The forearm of a welding robot starts at the elbow's turning face and has to leave at a right angle to the joint's axis. Taking the centre of that face as datum, the forearm tube (Ø80 outside, bored to Ø75 for 22.5 mm) has its axis 65 mm behind the face and its end 73 mm out to the side; the joint, Ø116 across, brings a Ø62 spigot, twelve M4 screws on Ø100, a Ø4 dowel at radius 38.5 and twelve M4 screw heads on Ø77, the pattern turned by 7.5°: seen from the joint, the dowel stands that far clockwise from the tube's direction, and on both circles the screws start 15° from the dowel. It must carry 200 N m when the elbow's brake catches and let a 5 mm cable bundle through in an easy curve; 1,000 are wanted a year, and they meet dust and splashes.

A hollow quarter bend that narrows from Ø115.5 to Ø79.5 can't be turned, and a welded elbow would warp its two faces. I cast it in A356 in a gravity die, with a sand core for the curved inside. Cables pass in one sweep, but the hollow has edges that would catch a sleeve if they were left sharp: where the Ø62 bore opens into it, at a step of about 3 mm down to the spigot's Ø66 bore, and where that bore ends inside the wider tube. I round all three to 1 mm, the two inner ones from behind, with a cutter that reaches in through the bores on a thin neck and has the radius ground into its back.

The wall is 4 mm. At the joint it grows to 12 mm, enough for M4 threads 8 mm deep and for pockets over the screw heads. The Ø62 pilot is bored right through it.

At the other end a spigot of Ø74.9 × 22, bored to Ø66, enters the tube. Its section modulus is 16,400 mm³, so 200 N m gives 12 MPa. Joint face and spigot are machined square to each other, and the outside is painted. The tube is bonded on, and two Ø4 pin holes are reamed through both pieces while the fixture holds them.

CAD program (build123d, mm):

```python
"""Elbow bend."""

import functools
import math
from types import SimpleNamespace
from build123d import *

LEAD = 0.5
SLIP = 0.1
PRESS = 0.02
PITCH = {2: 0.4, 2.5: 0.45, 3: 0.5, 4: 0.7, 5: 0.8, 6: 1, 8: 1.25}
CAP_HEAD = {2: (3.8, 1.5), 2.5: (4.5, 2), 3: (5.5, 2.5), 4: (7, 3), 5: (8.5, 4), 6: (10, 5), 8: (13, 6)}  # ISO 4762: head, key
RUN_OUT = 2  # pitches of drilled hole under a blind thread
LARGE = SimpleNamespace(
    name="Large", d=116, rim=136, port_z=73, port_x=65, blend=6,  # housing
    cap_h=5, cap_d=95, cap_circle=104, cap_m=3,  # cap and orange ring
    room=110, port_wall=12, port_hole=36, web=7, boss=8,  # inside of the housing
    m=4, count=12, thread=8, out_circle=77, fix_circle=102, gear_screw=25,  # size 25 gear faces
    link_circle=100, link_screw=12,  # the captive screws that hold the closed drive on its link
    hold_m=3, hold_screw=16, gear_dowel=20,  # what keeps the gear shut and clocked without its housing
    pilot=62, flange_d=107, flange_t=4, hub=26, hub_l=8, seal_w=4, nose_seal=(21, 29, 4),  # output flange
    tube=18, tube_bore=15, tube_bearing=(17, 23, 4), tube_bearing_name="6703",  # cable tube
    size=25, gear_d=110, spline_d=90, spline_top=16, cup=62, rollers=85, race=90, race_top=37, brim_top=40,  # gear
    mount_top=46, barrel=92, barrel_top=80, nose=46, plate_top=87,  # motor housing
    stator=80, rotor=58, stack_z=45.5, stack=32, rotor_hub=20, coil=4, coil_gap=1,  # frameless motor
    bearing=(25, 37, 7), bearing_name="6805", inner_ring=28.8, front_z=30, rear_z=77, shaft_seal=(25, 40, 5),
    shaft_bore=19, shaft_end=24, flats=22, rotor_seat=28, collar=32, puller_circle=31,  # rotor shaft, and the threads that draw its cam off
    brake_d=70, brake_h=14, brake_circle=62, brake_screw=16, brake_seat=2.5, plate_circle=86, plate_screw=12,
    motor_ring=48, out_ring=34, tracks=(22, 15.5), pillar=25, pillar_af=5, board_d=95,
    inlet_place=(37, 11), inlet_poles=2,  # radius and angle of the supply's inlet on the board
    riser=50, plug_r=37, inner_plug_r=(16, 16), wire=2, supply_plug="XT30", supply_poles=2, motor_plug="MR30", pin_hole=1.8)  # harness
SMALL = SimpleNamespace(
    name="Small", d=80, rim=96, port_z=53, port_x=49, blend=7,
    cap_h=4, cap_d=62, cap_circle=70, cap_m=2.5,
    room=73, port_wall=10, port_hole=28, web=5, boss=7,
    m=3, count=8, thread=7, out_circle=44, fix_circle=64, gear_screw=16,  # size 14 gear faces
    link_circle=64, link_screw=10,
    hold_m=2, hold_screw=10, gear_dowel=16,
    pilot=34, flange_d=70, flange_t=3, hub=16, hub_l=9, seal_w=3, nose_seal=(14, 20, 3),
    tube=11, tube_bore=8, tube_bearing=(10, 15, 4), tube_bearing_name="6700",
    size=14, gear_d=70, spline_d=50, spline_top=10, cup=35, rollers=50, race=54, race_top=23, brim_top=25.5,
    mount_top=29.5, barrel=57.5, barrel_top=51, nose=32, plate_top=56.5,
    stator=48, rotor=29, stack_z=32.5, stack=12, rotor_hub=12, coil=3.5, coil_gap=1.5,
    bearing=(17, 26, 5), bearing_name="6803", inner_ring=19.9, front_z=19, rear_z=48.5, shaft_seal=(17, 28, 4),
    shaft_bore=12, shaft_end=16, flats=14.5, rotor_seat=19.5, collar=22, puller_circle=20,
    brake_d=46, brake_h=12, brake_circle=40, brake_screw=16, brake_seat=0, plate_circle=53, plate_screw=10,
    motor_ring=32, out_ring=25, tracks=(14.4, 11.2), pillar=24, pillar_af=4, board_d=62,
    inlet_place=(25.8, 12), inlet_poles=7,  # an empty middle way makes the inlet's plug too wide for the outlet behind the fuse
    riser=33, plug_r=25.5, inner_plug_r=(9.5, 11), wire=1.2, supply_plug="XH", supply_poles=6, motor_plug="XH", pin_hole=1)
PORT_STEP = 0.25
CAST_WALL = 4
BEND_CLOCK = -7.5
BEND_X = 73
FORE_SEAT = 75
SPIGOT_L = 22
SPIGOT_BORE = 66
FORE_PIN = 4
SLEEVE_ROUND = 1  # on the edges that the cables' sleeve can touch


def around(r, angle, z=0):
    return (r * math.cos(math.radians(angle)), r * math.sin(math.radians(angle)), z)


def circle_of(diameter, count, start=0, z=0):
    return [around(diameter / 2, start + 360 * k / count, z) for k in range(count)]


def half_section(*corners):
    """Corners (diameter, z) or (diameter, z, chamfer) of a turned shape, as a sketch to revolve about Z."""
    plain, points = [Vector(c[0] / 2, c[1]) for c in corners], []
    for k, (corner, here) in enumerate(zip(corners, plain)):
        beside = (plain[k - 1], plain[(k + 1) % len(plain)])
        points += [here + (p - here).normalized() * corner[2] for p in beside] if len(corner) > 2 else [here]
    with BuildSketch(Plane.XZ) as section:
        with BuildLine():
            Polyline(*points, close=True)
        make_face()
    return section.sketch


def disc(plane, diameter):
    with BuildSketch(plane) as round_face:
        Circle(diameter / 2)
    return round_face.sketch


def level(z):
    return Plane.XY.offset(z)


def holes(face, points, d, depth, kind="drill"):
    """A set of like holes that start on a face: drilled, reamed, flat-bottomed, tapped blind or tapped through."""
    return SimpleNamespace(at=[face.from_local_coords(p) for p in points], up=face.z_dir, d=d, depth=depth, kind=kind)


def cut_holes(sets):
    steps = [(h, h.d, h.depth) for h in sets] + [(h, h.d - PITCH[h.d], h.depth + RUN_OUT * PITCH[h.d]) for h in sets if h.kind == "tap"]
    add([Solid.make_cylinder(d / 2, depth, Plane(p, z_dir=-h.up)) for h, d, depth in steps for p in h.at], mode=Mode.SUBTRACT)


def output_circle(s, z=0):
    return circle_of(s.out_circle, s.count, 180 / s.count, z)


def link_screw_circle(s, z=0):
    return circle_of(s.link_circle, s.count, 180 / s.count, z)


def dowel_place(s, z=0):
    return [(s.out_circle / 2, 0, z)]


def clocked(face, angle):
    return Plane(face.location * Rot(0, 0, angle))


def driven_face_holes(s, face):
    """Threads and dowel seat by which a link takes a drive, and pockets for the heads of its output screws."""
    return [holes(face, link_screw_circle(s), s.m, s.thread, "tap"), holes(face, dowel_place(s), s.m + SLIP, s.thread - 1),
            holes(face, output_circle(s), CAP_HEAD[s.m][0] + 1, s.m + LEAD, "flat")]


def cut_pilot(face, d, depth):
    revolve(face.location * half_section((0, 0), (d + 2 * LEAD, 0), (d, -LEAD), (d, -depth), (0, -depth)), Axis(face.origin, face.z_dir), mode=Mode.SUBTRACT)


def add_spigot(face):
    """The forearm tube is bonded and pinned on this."""
    revolve(face.location * half_section((0, 0), (FORE_SEAT - 0.1, 0), (FORE_SEAT - 0.1, SPIGOT_L, 1), (0, SPIGOT_L)), Axis(face.origin, face.z_dir))


def cross_pin_holes(face, d, depth, count=2):
    """Reamed through tube and spigot at once, while the bonded forearm lies in the fixture that keeps the joint axes at its two ends parallel."""
    middle = face.origin + face.z_dir * SPIGOT_L / 2
    ways = [face.x_dir * x + face.y_dir * y for x, y, _ in circle_of(2, count)]
    return [holes(Plane(middle + way * d / 2, z_dir=way), [(0, 0)], FORE_PIN - PRESS, depth, "ream through") for way in ways]


BEND_FACE = clocked(Plane.XY, BEND_CLOCK)
BEND_SEAM = Plane((BEND_X, 0, -LARGE.port_x), (0, 1, 0), (1, 0, 0))


@functools.cache
def bend_body(wall=0):
    """A quarter bend that narrows from the elbow's diameter to the forearm's: each line along it is a quarter ellipse."""
    big, small, pull = LARGE.d / 2 - PORT_STEP - wall, SMALL.d / 2 - PORT_STEP - wall, 4 / 3 * math.tan(math.pi / 8)
    patches = []
    for quarter in range(45, 360, 90):
        rows, weights = [], []
        for angle, reach in ((quarter, 1), (quarter + 45, math.sqrt(2)), (quarter + 90, 1)):
            across, side, _ = around(reach, angle)
            start, end = Vector(big * across, big * side, 0), Vector(BEND_X, small * side, small * across - LARGE.port_x)
            rows.append([start, start + Vector(0, 0, pull * end.Z), end + Vector(pull * (start.X - end.X), 0, 0), end])
            weights.append([1 / reach] * 4)
        patches.append(Face.make_bezier_surface(rows, weights))
    edges = Shell(patches).edges()
    ends = [Face(Wire(edges.group_by(Axis.Z)[-1])), Face(Wire(edges.group_by(Axis.X)[-1]))]
    return Solid(Shell(patches + ends))


def bend_room(past=0):
    with BuildPart() as room:
        add(bend_body(CAST_WALL))
        split(bisect_by=level(-LARGE.port_wall), keep=Keep.BOTTOM)
        split(bisect_by=BEND_SEAM.offset(-CAST_WALL), keep=Keep.BOTTOM)
        extrude(disc(BEND_SEAM.offset(-CAST_WALL), SPIGOT_BORE), CAST_WALL + SPIGOT_L + past)
    return room.part


with BuildPart() as bend:
    add(bend_body())
    add_spigot(BEND_SEAM)
    add(bend_room(), mode=Mode.SUBTRACT)
    cut_pilot(Plane.XY, LARGE.pilot, LARGE.port_wall)
    # The pilot's inner end and both ends of the spigot's bore; the pilot's lead-in at the joint face stays as it is
    rims = [e for e in bend.edges().filter_by(GeomType.CIRCLE) if e.radius < SPIGOT_BORE / 2 + LEAD and (e @ 0).Z < -2 * LEAD]
    fillet(rims, SLEEVE_ROUND)
    cut_holes(driven_face_holes(LARGE, BEND_FACE) + cross_pin_holes(BEND_SEAM, FORE_SEAT, 5))

result = bend.part
```
